- Closes the outer side of a wedge-shaped vacuum reserve on a glass lifter.
- Datum: the wedge's inner corner (0, 0). The other outside corners lie at (167, 0), (46, 206) and (-66, 77) mm, all rounded to 6.5 mm outside.
- Two flat plates of that outline close the reserve, 64 mm apart.
- The inner wall, 3.04 mm steel sheet, already carries all ports and feet. It covers the corners at (0, 0) and (-66, 77). It ends 40 mm short of the corner at (167, 0), and 40 mm short of the one at (46, 206).
- Up to 70 kPa of vacuum inside; the joints must be airtight.
- Rain outside, some water inside. 400 a year.

What remains of the wedge is one long side with a short return at each end. A single strip with two folds covers it, laser-cut from S235 sheet, which folds and welds easily.

The corners are sharp, about 60° and 71° inside, so the strip is folded through 120° and 109°. An inside radius of 3.5 mm gives the 6.5 mm outside that the plates have. Each return is 40 mm long, measured to the corner: enough to hold in the press brake, and the seam then lies on a flat, away from the fold.

I use the same 3.04 mm sheet as the inner wall, so the butt seams meet flush inside and out. Strength asks for less. Between the plates the wall spans 64 mm, and 0.07 MPa × 64² / 12 bends it at about 16 MPa.

The strip has no holes. Every opening is in the other wall, so this one can go on after the ports and feet are in place.

CAD program (build123d, mm):

```python
"""Reserve outer wall."""

from build123d import *

SHEET = 3.04
RESERVE_CORNERS = [(0, 0), (167, 0), (46, 206), (-66, 77)]
RESERVE_H, RESERVE_SEAM, BEND_R = 64, 40, 3.5


def outline(corners, plane=Plane.XY):
    """A face through corners (x, y) or (x, y, radius)."""
    with BuildSketch(plane) as sketch:
        Polygon(*[c[:2] for c in corners], align=None)
        for x, y, radius in (c for c in corners if len(c) > 2 and c[2]):
            fillet(sketch.vertices().sort_by_distance((x, y, 0))[0], radius)
    return sketch.sketch


def reserve_side(k, at):
    """A place on the outside of side k, z pointing out; a negative distance counts from the side's end."""
    a, b = Vector(RESERVE_CORNERS[k]), Vector(RESERVE_CORNERS[(k + 1) % 4])
    way = (b - a).normalized()
    return Plane(origin=(a if at > 0 else b) + way * at, x_dir=way, z_dir=(way.Y, -way.X, 0)).location


RESERVE_SEAMS = [reserve_side(0, -RESERVE_SEAM), reserve_side(2, RESERVE_SEAM)]
RESERVE_OUTLINE = [(*corner, BEND_R + SHEET) for corner in RESERVE_CORNERS]


def reserve_wall(mode):
    """The wall's ring, parted at its two butt seams."""
    a, b = RESERVE_SEAMS
    parting = [(a * Pos(0, 0, 20)), (a * Pos(0, 0, -10)), (b * Pos(0, 0, -10)), (b * Pos(0, 0, 20)), Pos(50, 260), Pos(260, -20)]
    with BuildSketch() as sketch:
        add(outline(RESERVE_OUTLINE))
        offset(amount=-SHEET, mode=Mode.SUBTRACT)
        add(outline([(p.position.X, p.position.Y) for p in parting]), mode=mode)
    return sketch.sketch


with BuildPart() as part:
    extrude(reserve_wall(Mode.INTERSECT), RESERVE_H / 2, both=True)

result = part.part
```
